In a dial indicator a rack turns a small steel pinion, and this gear wheel, fixed to the same arbor, drives the pointer's pinion.

- Driven pinion: 7 teeth, module 0.3, 20° pressure angle, profile shift +0.6, 1.4 mm wide, 10.95 mm from the wheel's axis.
- Ratio: 66 to 7, exactly.
- Seat on the arbor: ten hardened tooth stubs, 3.08 mm over their tips and 2 mm long, ending at a shoulder. The shoulder is the datum.
- A fixed plate lies 2.1 mm in front of the shoulder. The driven pinion's teeth run from 0.2 mm behind the shoulder to 1.2 mm in front.
- When the plunger snaps back, the arbor sees an estimated 165 N mm. Low inertia keeps this down.
- The wheel must run true, since its errors show on the dial.
- 10,000 a year; clean, lightly oiled.

Sixty-six teeth of module 0.3 with a 7-tooth pinion give a standard centre distance of 0.3 × 73/2 = 10.95 mm. The pinion's shift of +0.6 therefore calls for −0.6 on the wheel, which comes out 20.04 mm across its tips.

Hard-rolled brass C260 runs well on a steel pinion. The disc is blanked from 1 mm strip, its bore is reamed, and the teeth are hobbed on that bore so that they run true to it. One millimetre sits wholly within the pinion's 1.4 mm width.

The 3 mm bore goes over stubs measuring 3.08 mm. They bite into the brass, so the joint carries torque by shape as well as by grip.

If all 165 N mm reached the rim, a tooth would take 17 N. At its tip, over a root 0.575 mm thick, that is about 210 MPa, roughly half the strip's yield.

Five holes of 4.5 mm remove over a quarter of the disc and lower its inertia. They leave a 1.6 mm rim under the teeth.

The model, in FreeCAD:

```python
"""First wheel."""

from math import acos, cos, pi, radians, sin, tan

import FreeCAD as App
import Part
from FreeCAD import Vector

MODULE = 0.3
PRESSURE_ANGLE, DEDENDUM, BACKLASH = 20, 1.25, 0.02
FIRST_WHEEL = (66, -0.6, 1)
STUB_D = 3
WHEEL_T = 1
WHEEL_HOLES = 5
WHEEL_HOLE_D = 4.5
WHEEL_HOLE_R = 5.5


def tip_diameter(teeth, shift, addendum):
    return MODULE * (teeth + 2 * (shift + addendum))


def polar(r, a):
    return Vector(r * cos(a), r * sin(a), 0)


def gear(teeth, shift, addendum):
    """Involute outline with a tooth on +x."""
    pitch, angle = MODULE * teeth / 2, radians(PRESSURE_ANGLE)
    base, root, tip = pitch * cos(angle), pitch + (shift - DEDENDUM) * MODULE, tip_diameter(teeth, shift, addendum) / 2
    half = (MODULE * (pi / 2 + 2 * shift * tan(angle)) - BACKLASH) / (2 * pitch) + tan(angle) - angle
    middle = (root + tip) / 2

    def flank(r, side, turn):
        roll = acos(base / r)
        return polar(r, turn + side * (half - tan(roll) + roll))

    outline = []
    for i in range(teeth):
        turn, following = 2 * pi * i / teeth, 2 * pi * (i + 1) / teeth
        outline += [
            Part.Arc(flank(root, -1, turn), flank(middle, -1, turn), flank(tip, -1, turn)).toShape(),
            Part.Arc(flank(tip, -1, turn), polar(tip, turn), flank(tip, 1, turn)).toShape(),
            Part.Arc(flank(tip, 1, turn), flank(middle, 1, turn), flank(root, 1, turn)).toShape(),
            Part.Arc(
                flank(root, 1, turn), polar(root, (turn + following) / 2), flank(root, -1, following)
            ).toShape(),
        ]
    return Part.Wire(outline)


teeth = FIRST_WHEEL
bore = STUB_D

result = Part.Face(gear(*teeth)).extrude(Vector(0, 0, WHEEL_T))
result = result.cut(Part.makeCylinder(bore / 2, WHEEL_T))
for i in range(WHEEL_HOLES):
    centre = polar(WHEEL_HOLE_R, 2 * pi * i / WHEEL_HOLES)
    result = result.cut(Part.makeCylinder(WHEEL_HOLE_D / 2, WHEEL_T, centre))

Part.show(result)
```
